On a dispensing valve a 6 mm stem slides up and down by 4 mm through a stack of PTFE packing rings, 10.5 mm across. Your part holds the stack down and lets the stem through.

Heights count from the valve body's top face. The stack's top lies 7 mm below it. The body's mouth is threaded M12 × 1, 8.5 mm deep. Above, a lock nut on the stem comes down to 18 mm, and two posts of 8 mm stand 18.4 mm from the stem's axis on opposite sides.

Adhesive at 6 bar pushes the stack up with 35 N. The packing may settle in use, and a fitter should then be able to tighten it with the valve in place. Adhesive may get on it and is wiped off with solvent. 300 a year.

I turn it from hexagon bar of stainless 303, which stands up to solvent and saves milling the spanner flats. The hexagon is 14 mm across flats, wider than the thread, and its corners reach 8.1 mm from the axis; the posts begin at 14.4, so a thin open spanner with jaws up to 7 mm wide gets in from the side.

The threaded end is 8 mm long, but the stack lies only 7 below the body's face. The hexagon therefore stops 1 mm above the body, and the nut bears on the packing and nothing else. That millimetre is the reserve for tightening. About 5 mm of thread engages, ample for 35 N.

The hexagon is 8 high, so the nut ends 9 mm above the body, 9 short of the moving lock nut. The bore is 6.3 mm: the stem passes without touching, and the packing does the sealing.

The model, in CadQuery:

```python
"""Gland nut. Heights count from its lower end, which rests on the packing 7 mm below the valve body's top face."""

import math

import cadquery as cq

STEM_GUIDE = 6.3
GLAND_AF = 14

hexagon = (
    cq.Workplane("XY", origin=(0, 0, 8))
    .polygon(6, GLAND_AF / math.cos(math.pi / 6))
    .extrude(8)
)

result = (
    cq.Workplane("XY")
    .circle(12 / 2)  # M12 x 1
    .extrude(6)
    .faces("<Z")
    .chamfer(0.75)
    .faces(">Z")
    .workplane()
    .circle(10.5 / 2)
    .extrude(2)
    .union(hexagon)
    .faces(">Z")
    .workplane()
    .hole(STEM_GUIDE)
)
```
